Needed: 1,200 a year of the piece that closes the end of a covered linear table and holds the cover up.

Measured across from the middle (y) and up from the rail seats (z):

- The bed and the end block behind this piece end in one plane. The bed is 107 mm wide and reaches down to z -4.
- The block has M4 threads at y ±41, z 3.5.
- The cover, 107 mm wide and from z 18.8 to 25, ends in the same plane. It has M3 threads at y ±49.8, z 21.9 and at rest touches nothing else. It weighs 0.55 kg, and a hand may lean on it with 150 N.
- The belt's tension screw, at y 0, z 10, is to be hidden but reachable for service.
- Visible, wiped often, and knocked by boxes and screws.

The cover floats over the table's carriage, so this plate is its only support at each end. If a hand leans right at the end, 150 N goes through two M3 screws: 75 N on 3 x 1.5 mm of hole edge is 17 MPa. A 1.5 mm sheet is ample.

I cut it by laser from 304, which keeps its face without paint when it is wiped and knocked. The outline is 107 x 29 mm, the joint outline of bed and cover, so nothing stands proud. The corners have a 1 mm radius.

The four holes are plain clearance holes, 4.5 mm for the block and 3.4 mm for the cover. Their play lets the cover be set level before the screws are tightened. There is no opening for the tension screw: taking out four screws bares it, and dirt stays out the rest of the time.

The model, in build123d:

```python
"""End plate."""

import math
from typing import NamedTuple
from build123d import *

RIGHT = (1, 0, 0)
SIDES = (-1, 1)
CUT = Mode.SUBTRACT
ORIGIN = Location()
PAN = "ISO7045"
SUNK = "ISO10642"
CLEARANCE = {3: 3.4, 4: 4.5, 5: 5.5, 6: 6.6, 8: 9}
COUNTERBORE = {3: 6.5, 4: 8.5, 5: 10, 6: 11}
SUNK_HEAD = 2.24


class Screws(NamedTuple):
    """A pattern of like screws. A seat is the middle of the face under the head, with z toward the head."""

    kind: str
    d: float
    length: float
    seats: list

    def at(self, *frames):
        return self._replace(seats=[frame * seat for frame in frames for seat in self.seats])

    def inside(self, frame):
        return self.at(frame.inverse())


def facing(at, way):
    return Location(Plane(origin=at, z_dir=way))


def screws(kind, d, length, way, points):
    return Screws(kind, d, length, [facing(point, way) for point in points])


TRIM_SHEET = 1.5
BED_FLOOR = 4
Y_HALF = 53.5
Y_COVER_TOP = 25
END_PLATE_SCREWS = screws(PAN, 4, 8, RIGHT, [(TRIM_SHEET, s * 41, 3.5) for s in SIDES])
Y_COVER_SCREWS = screws(PAN, 3, 8, RIGHT, [(TRIM_SHEET, s * 49.8, 21.9) for s in SIDES])
PLANES = {"X": Plane.YZ, "Y": Plane.XZ, "Z": Plane.XY}
ON_BASE = (Align.CENTER, Align.CENTER, Align.MIN)


def outline(corners):
    """A face through corners (u, v) or (u, v, radius)."""
    points, runs = [Vector(c[0], c[1]) for c in corners], []
    for k, (corner, here) in enumerate(zip(corners, points)):
        before, after = (points[k - 1] - here).normalized(), (points[(k + 1) % len(points)] - here).normalized()
        if len(corner) < 3:
            runs.append([here])
            continue
        half, radius = math.radians(before.get_angle(after)) / 2, corner[2]
        reach = radius / math.tan(half)
        runs.append([here + before * reach, here + (before + after).normalized() * (radius / math.sin(half) - radius), here + after * reach])
    edges = []
    for run, following in zip(runs, runs[1:] + runs[:1]):
        if len(run) == 3:
            edges.append(Edge.make_three_point_arc(*run))
        if (following[0] - run[-1]).length > 1e-5:
            edges.append(Edge.make_line(run[-1], following[0]))
    return Face(Wire(edges))


def oblong(u0, u1, v0, v1, radius=None):
    return [(u, v, radius) if radius else (u, v) for u, v in ((u0, v0), (u1, v0), (u1, v1), (u0, v1))]


def prism(axis, corners, start, end, mode=Mode.ADD, at=ORIGIN):
    """Extrudes an outline along X (corners are y, z), Y (x, z) or Z (x, y)."""
    way = Vector(*(axis == name for name in "XYZ"))
    face = at * Pos(way * min(start, end)) * PLANES[axis].location * outline(corners)
    extrude(face, amount=abs(end - start), dir=(at * Pos(way)).position - at.position, mode=mode)


def rounds(places, d, start, end, mode=Mode.ADD):
    """Cylinders along the z of each place; a place is a Location or (x, y)."""
    with Locations(*[(p if isinstance(p, Location) else Pos(*p)) * Pos(0, 0, min(start, end)) for p in places]):
        Cylinder(d / 2, abs(end - start), align=ON_BASE, mode=mode)


def clearance(pattern, sunk=0.0):
    """Clearance holes, with countersinks if the heads ask for them, or with counterbores that reach sunk above the seats."""
    rounds(pattern.seats, CLEARANCE[pattern.d], -pattern.length, 0, CUT)
    if pattern.kind == SUNK:
        rim, bore = SUNK_HEAD * pattern.d / 2, CLEARANCE[pattern.d] / 2
        with Locations(*[seat * Pos(0, 0, bore - rim) for seat in pattern.seats]):
            Cone(bore, rim, rim - bore, align=ON_BASE, mode=CUT)
    if sunk:
        rounds(pattern.seats, COUNTERBORE[pattern.d], 0, sunk, CUT)


with BuildPart() as part:
    prism("X", oblong(-Y_HALF, Y_HALF, -BED_FLOOR, Y_COVER_TOP, 1), 0, TRIM_SHEET)
    clearance(END_PLATE_SCREWS)
    clearance(Y_COVER_SCREWS)

result = part.part
```
